The feeder of our benchtop analyser swings down on two bought torque hinges. Each hinge's fixed leaf lies horizontally, square to the upright face plate, and needs something to hang from. Put the datum on the face plate's front, at the middle of the leaf's upper side. The leaf is 2.5 mm thick and has M3 clearance holes 10 mm to each side, 5 mm out from the face. You may drill the 10 mm face plate as you like; it can be reached from behind. Screw heads on the moving feeder come to 10.8 mm from the face when it is shut, and the cup track starts 17 mm above the leaf. Each hinge passes on up to 2.1 N m to the face plate, including the feeder's weight. The part shows when the feeder is open. Required: 240 a year, two for each analyser.

A plain rectangular block does the job: 28 mm wide, 12 high and 10 deep, milled from 6061 and anodised black. The depth leaves 0.8 mm to the feeder's screw heads.

Two M4 threads run through the depth for screws from behind the face plate. They sit at mid-height, 6 mm from either edge, so the hinge's moment pulls on them with 2.1 N m / 6 mm = 350 N, or 175 N each, whichever way the feeder is moved.

The leaf's M3 threads run upward through the block at ±10 mm. The leaf levers on its inner end about 4 mm from them: 525 N, or about 260 N each.

The M4 threads are placed at ±4.5 mm, between the M3 ones. That leaves 2 mm of metal between the crossing holes, and both pairs can be drilled right through.

The part in build123d (millimetres):

```python
"""Hinge block. y points up and z out of the face plate; the origin lies on the plate's front, 6 mm above the brief's datum."""

from build123d import *

BLOCK_SIZE, BLOCK_M3, BLOCK_M4 = (28, 12, 10), (-10, 10), (-4.5, 4.5)
UP = (Align.CENTER, Align.CENTER, Align.MIN)
DOWN = (Align.CENTER, Align.CENTER, Align.MAX)


def on_top(points, z):
    return Locations(*[(x, y, z) for x, y in points])


def facing(normal, *points):
    return Locations(*[Plane(point, z_dir=normal).location for point in points])


def drill(d, depth):
    Cylinder(d / 2, depth, align=DOWN, mode=Mode.SUBTRACT)


with BuildPart() as block:
    Box(*BLOCK_SIZE, align=UP)
    with on_top([(x, 0) for x in BLOCK_M4], BLOCK_SIZE[2]):
        drill(4, BLOCK_SIZE[2])
    with facing((0, -1, 0), *[(x, -BLOCK_SIZE[1] / 2, BLOCK_SIZE[2] / 2) for x in BLOCK_M3]):
        drill(3, BLOCK_SIZE[1])

result = block.part
```
